A bulkhead is needed at the fore end of a sliding battery's frame, inside a glider's dry hull.

- Datum: disc centre on the hull axis; x starboard, y up, seen in section.
- It slides in through a 174 mm bore on four plastic skids that stand 1.8 mm proud of its rim. Their M3 screws are on a 158 mm circle at 62, 118, 242 and 298°.
- Four frame pillars end on its front face at (±48, ±48), M6 screws from behind.
- Centre bar: 12 mm pilot at (0, 0), with a nut in front. Guide bar: M5 screw at (19, 72). Cable conduit: 16 mm tube at (-19, 72).
- End switch, M8 × 1, at (0, -22). Junction box, M3 screws at (-40, 32) and (-40, -4).
- Load: 500 N forward, on a ring close round the centre bar, when the battery drive runs onto its stop. The drive is fixed at the bar's other end.
- Two a year.

A flat plate can hold all these items, since each needs only a hole square to the face. It is 170 mm across, so the skids run at 173.6 mm and no metal touches the bore. Two flats 148 mm apart give a grip.

At 8 mm, the plate gives the bar's pilot a proper seat and the switch and skid screws a full thread. The 500 N stop load lands close round the centre bar, whose nut leads it back along the bar to the drive, so it hardly bends the plate or loads the pillars.

Three round windows of 40, 38 and 36 mm lie between the holes and save about 74 g.

The outline and windows are laser-cut from 6061 plate. The bar and conduit seats are then reamed, and the other holes drilled and tapped, in one set-up, which keeps their places true to each other. In dry air it needs no coating.

The part in build123d (millimetres):

```python
"""Front disc."""

from collections import namedtuple
from math import cos, radians, sin, tan
from build123d import *

SLIP = 0.1
LEAD_IN = 0.4
DISC_D = 170
DISC_FLATS = 148
DISC_T = 8
SKID_ANGLES = (62, 118, 242, 298)
SKID_PCD = 158
PILLARS = [(48, 48), (-48, 48), (-48, -48), (48, -48)]
BAR_PILOT = 12
GUIDE_BAR = (19, 72)
CONDUIT = (-19, 72)
CONDUIT_D = 16
PITCH_FORE_SWITCH = (0, -22)
JUNCTION = (-40, 14)
JUNCTION_SCREWS = [(0, -18), (0, 18)]
COARSE = {3: 0.5, 4: 0.7, 5: 0.8, 6: 1.0, 8: 1.25}
CLEAR = {3: 3.4, 4: 4.5, 5: 5.5, 6: 6.6}
AFT = (0, 0, 1)
FROM_TOP = (Align.CENTER, Align.CENTER, Align.MAX)


def outward(angle):
    return cos(radians(angle)), sin(radians(angle)), 0


def top(z):
    return Plane.XY.offset(z)


def about(centre, spots):
    return [(centre[0] + x, centre[1] + y) for x, y in spots]


Holes = namedtuple("Holes", "kind face spots d depth blind pitch mouth")
CENTRE = [(0, 0)]


def drilled(face, spots, d, depth, blind=False, mouth=0):
    return Holes("drill", face, spots, d, depth, blind, 0, mouth)


def tapped(face, spots, d, depth, blind=False, pitch=0):
    return Holes("tap", face, spots, d, depth, blind, pitch or COARSE[d], 0)


def fitted(face, spots, d, depth, blind=False):
    return Holes("fit", face, spots, d, depth, blind, 0, d + 2 * LEAD_IN)


def core_of(holes):
    """Diameter and full depth of the drilled hole: a blind thread is drilled three pitches deeper, or the share of them that blind says."""
    return round(holes.d - holes.pitch, 1), holes.depth + 3 * holes.pitch * holes.blind


def make_holes(table):
    for holes in table:
        core, deep = core_of(holes)
        with Locations(holes.face), Locations(*holes.spots):
            Cylinder(holes.d / 2, holes.depth, align=FROM_TOP, mode=Mode.SUBTRACT)
            if holes.mouth:
                Cone(holes.d / 2, holes.mouth / 2, (holes.mouth - holes.d) / 2, align=FROM_TOP, mode=Mode.SUBTRACT)
            if holes.blind and holes.kind in ("drill", "tap"):
                Cylinder(core / 2, deep, align=FROM_TOP, mode=Mode.SUBTRACT)
                with Locations((0, 0, -deep)):
                    Cone(0, core / 2, core / 2 / tan(radians(59)), align=FROM_TOP, mode=Mode.SUBTRACT)


def disc_outline(*windows):
    """A frame disc that passes the 174 mm bore, with two flats to grip, and round windows (x, y, d) for lightness."""
    with BuildSketch() as outline:
        Circle(DISC_D / 2)
        Rectangle(DISC_FLATS, 2 * DISC_D, mode=Mode.INTERSECT)
        for x, y, d in windows:
            with Locations((x, y)):
                Circle(d / 2, mode=Mode.SUBTRACT)
    return outline.sketch


SKID_SCREWS = [tuple(Vector(outward(a)) * SKID_PCD / 2)[:2] for a in SKID_ANGLES]
FRAME_HOLES = [
    fitted(top(DISC_T), CENTRE, BAR_PILOT, DISC_T),
    fitted(top(DISC_T), [CONDUIT], CONDUIT_D + SLIP, DISC_T),
    drilled(top(DISC_T), [GUIDE_BAR], CLEAR[5], DISC_T),
    tapped(top(DISC_T), SKID_SCREWS, 3, DISC_T),
]
FRONT_DISC_WINDOWS = [(46, 0, 40), (0, -58, 38), (0, 38, 36)]
FRONT_DISC_HOLES = FRAME_HOLES + [
    drilled(top(DISC_T), PILLARS, CLEAR[6], DISC_T),
    tapped(top(DISC_T), [PITCH_FORE_SWITCH], 8, DISC_T, pitch=1),
    tapped(top(DISC_T), about(JUNCTION, JUNCTION_SCREWS), 3, DISC_T),
]
outline = disc_outline(*FRONT_DISC_WINDOWS)
thickness = DISC_T
holes = FRONT_DISC_HOLES

with BuildPart() as piece:
    extrude(outline, thickness, dir=AFT)
    make_holes(holes)

result = piece.part
```
